A load port's door takes hold of a wafer pod's door with two suction cups. A pin in the middle of each cup locates the pod's door and also draws the cup's air. Heights are from the front face of the port door's panel.
- Pins to SEMI E62: 9 mm in diameter, 11 mm high, one 70 mm left of and 105 mm above the door's middle, one diagonally opposite.
- Panel: 8 mm thick, with a cup seat 46 mm wide and 4 mm deep, and an 8 mm hole through its floor.
- Cup: rubber floor 1.5 mm thick with a 9.7 mm hole. It must be held airtight on the seat's floor.
- Behind the panel, a vacuum coupling with an M8 thread 8.9 mm deep.
- Air must be drawn inside the cup, not at the pin's tip.
- Load: the pod door's weight, 12 N, at worst on one pin.
- Clean side; wiped with alcohol and water.
- 800 a year.

One turned piece locates the pod's door, clamps the cup and carries the vacuum. The coupling screws onto its M8 end, which reaches 7 mm into the thread, and draws a 10 mm shoulder down on the seat's floor. That shoulder is 1.3 mm high under a 14 mm flange, so the 1.5 mm rubber is squeezed by 0.2 mm and no more, however tight the coupling is.

A 3 mm bore runs up from the rear and stops 1.5 mm above the panel's face, so the tip stays closed. A 1.5 mm cross hole, 0.5 mm below the face, opens it to the cup on both sides, just above the flange.

The tip has a 3 mm radius to lead the pod's door on. With all 12 N at the tip, bending at the thread's root, where it enters the coupling, is at most 12 × 19 / 25 = 9 MPa, so strength does not decide the material. 303 stainless turns well and bears the wiping. The pin is polished, because the pod's door slides over it at every cycle.

If the pin were round all over, nothing but pliers on the polished face could keep it from turning while the coupling is tightened. So its tip has a hexagon socket for a 2.5 mm key, 3 mm deep, whose edge is broken in polishing. The tip's radius leaves a flat 3 mm wide, and the socket is 2.9 mm across its corners, so the pin keeps its height of 11 mm; a socket for a 4 mm key would cut the whole flat away. Above the bore, 11 - 3 - 1.5 = 6.5 mm of metal is left, so the tip stays closed. The key holds about 1 N m, as in an M3 screw. That is good for some 1000 N in the M8 thread, and squeezing the rubber takes about a tenth of it.

The part in build123d (millimetres):

```python
"""Locating pin. SEMI E62 registration pin. Its shoulder seats on the panel, its flange nips the cup, and the vacuum is drawn through its bore."""

from build123d import *

CUP_DEPTH = 4
DOOR_PIN_D, DOOR_PIN_H, DOOR_PIN_FLANGE = 9, 11, 14
DOOR_PIN_SHOULDER = (10, 1.3)
DOOR_PIN_SOCKET = (2.5, 3)  # key and depth; its corners stay within the flat that the tip's radius leaves
DOOR_PIN_THREAD, DOOR_PIN_SHANK, SUCTION_BORE, SUCTION_HOLE = 8, 15, (3, 1.5), (1.5, -0.5)  # the last two: diameter and height
BACK = (0, 1, 0)
RIGHT = (1, 0, 0)
CUT = Mode.SUBTRACT
STANDING = (Align.CENTER, Align.CENTER, Align.MIN)


def facing(way, *points, on=Pos()):
    """Places at the points, with z pointing that way."""
    return [on * Plane(p, BACK if way[0] else RIGHT, way).location for p in points]


def span(size):
    """From and to: a single size lies about zero."""
    return sorted(size) if isinstance(size, tuple) else (-size / 2, size / 2)


def disc(d, z, mode=Mode.ADD, at=(Pos(),)):
    """A cylinder along the z of each place."""
    start, end = span(z)
    with Locations(*[place * Pos(0, 0, start) for place in at]):
        Cylinder(d / 2, end - start, align=STANDING, mode=mode)


flange = DOOR_PIN_SHOULDER[1] - CUP_DEPTH
with BuildPart() as pin:
    disc(DOOR_PIN_D, (flange, DOOR_PIN_H))
    fillet(pin.edges().sort_by(Axis.Z)[-1], 3)
    disc(DOOR_PIN_FLANGE, (flange, flange + 1.2))
    disc(DOOR_PIN_SHOULDER[0], (-CUP_DEPTH, flange))
    disc(DOOR_PIN_THREAD, (-DOOR_PIN_SHANK, flange))
    chamfer(pin.edges().sort_by(Axis.Z)[0], 0.8)
    disc(SUCTION_BORE[0], (-DOOR_PIN_SHANK, SUCTION_BORE[1]), CUT)
    disc(SUCTION_HOLE[0], DOOR_PIN_D, CUT, facing(RIGHT, (0, 0, SUCTION_HOLE[1])))
    # A key in the tip holds the pin while the coupling is tightened
    with BuildSketch(Plane.XY.offset(DOOR_PIN_H)):
        RegularPolygon(DOOR_PIN_SOCKET[0] / 2, 6, major_radius=False)
    extrude(amount=-DOOR_PIN_SOCKET[1], mode=CUT)

result = pin.part
```
